The foot of a robot's side cover is located by round steel pegs, 10 mm across and 6 mm high, that stand on the flat chassis rim. This small block sits inside the cover and drops over one peg as the cover is lowered. With the peg's axis at the rim as datum, the cover's inner face is 12 mm away at rim level and leans toward the peg by 3 degrees; the cover is 3 mm ABS, and its lower edge hangs 0.5 mm above the rim. The block must pass on a push of 200 N on the cover in any level direction, and the cover comes off for service many times. With four in each robot, 1,200 are wanted per year.

The block is ABS like the cover, so solvent cement welds the two together and no screw shows outside. It is sawn from bar of 24 × 16 mm and drilled in a jig; a shape this plain needs no mould.

It is 24 mm long at the foot, with the peg's hole in the middle. The end that meets the cover is sawn at 3 degrees, so the joint is a thin, even line over 24 × 15.5 = 372 mm²; the block's lowest 0.5 mm stands out below the cover's edge. A push of 200 N along the cover acts at the peg, 12 mm from the joint, and bends it with 2.4 N m, or 1.6 MPa at its ends.

The hole is 10.5 mm and goes right through. Its 0.25 mm of play all round lets two blocks on one cover drop over their pegs together. On the peg's 10 × 6 mm the push gives 3.3 MPa, and almost 7 mm of plastic stands on each side of the hole.

CAD program (FreeCAD, mm):

```python
"""Panel lug."""

import math

import FreeCAD as App
import Part
from FreeCAD import Vector


def tan(angle):
    return math.tan(math.radians(angle))


LEAN = 3  # the covers lean in, degrees
LUG_BAR = (24, 16)
LUG_REACH = 12
PEG_HOLE = 10.5


def lug(back, height):
    """A block whose outer end leans with the cover."""
    y = -LUG_BAR[0] / 2
    profile = Part.makePolygon([
        Vector(back, y, 0),
        Vector(LUG_REACH, y, 0),
        Vector(LUG_REACH - height * tan(LEAN), y, height),
        Vector(back, y, height),
        Vector(back, y, 0),
    ])
    return Part.Face(profile).extrude(Vector(0, LUG_BAR[0], 0))


eye = lug(-LUG_REACH, LUG_BAR[1])
eye = eye.cut(Part.makeCylinder(PEG_HOLE / 2, LUG_BAR[1]))

result = eye
Part.show(result)
```
